A needle shuts off PVC paste, rich in plasticiser and at up to 0.6 MPa, against this small replaceable seat. The seat lies in a steel nozzle's pocket, 7 mm in diameter and 4 mm deep, above a 3 mm outlet bore, and nothing else may hold it in. The needle is a 4 mm rod with a 90 degree point, blunted to 2 mm; a spring presses it down with 26 N at every stroke, of which paste and seals can take up to 17.5 N, and it lifts 3 mm to pour. With nine valves in a machine and 120 machines a year, 1,080 are needed, plus spares.

The seat has to seal against a plain turned needle and not swell in plasticiser. PTFE does both: it is soft enough to take the needle's shape, and the paste doesn't attack it.

It is a ring 4 mm long, level with the top of its pocket. The outside is 7.08 mm, 0.08 mm over the pocket, so that it stays in by its press fit alone. The bore is turned to 3 mm, the same as the outlet below. Pressing the ring in closes it by about 0.1 mm, which leaves a lip of only 0.05 mm; it faces down the flow, so little paste can settle on it.

A 90 degree cone, 5.5 mm wide at the top, matches the needle's point. With the ring pressed in, they touch between 2.9 and 4 mm diameter. The 8.5 N that are left at worst press on that ring of 6 mm² with 1.4 MPa, over twice the paste's 0.6 MPa. The seat is turned and parted off in one set-up, with the cone cut after the bore so that no burr is left on the sealing edge.

The model, in CadQuery:

```python
"""Valve seat, cone up; z = 0 is the nozzle's tip, 26 mm below the top of the seat and its pocket."""

import cadquery as cq

TIP_BORE = 3
SEAT_Z = 26
SEAT_D = 5.5
SEAT_RING, SEAT_TIGHT = (7, 4), 0.08  # a soft seat, pressed into the nozzle

foot = SEAT_Z - SEAT_RING[1]
result = (
    cq.Workplane("XY", origin=(0, 0, foot))
    .circle((SEAT_RING[0] + SEAT_TIGHT) / 2)
    .circle(TIP_BORE / 2)
    .extrude(SEAT_RING[1])
    .faces(">Z")
    .edges("%CIRCLE")
    .edges(cq.selectors.RadiusNthSelector(0))
    .chamfer((SEAT_D - TIP_BORE) / 2)  # a 90 degree lead-in, from SEAT_D down to TIP_BORE
)
```
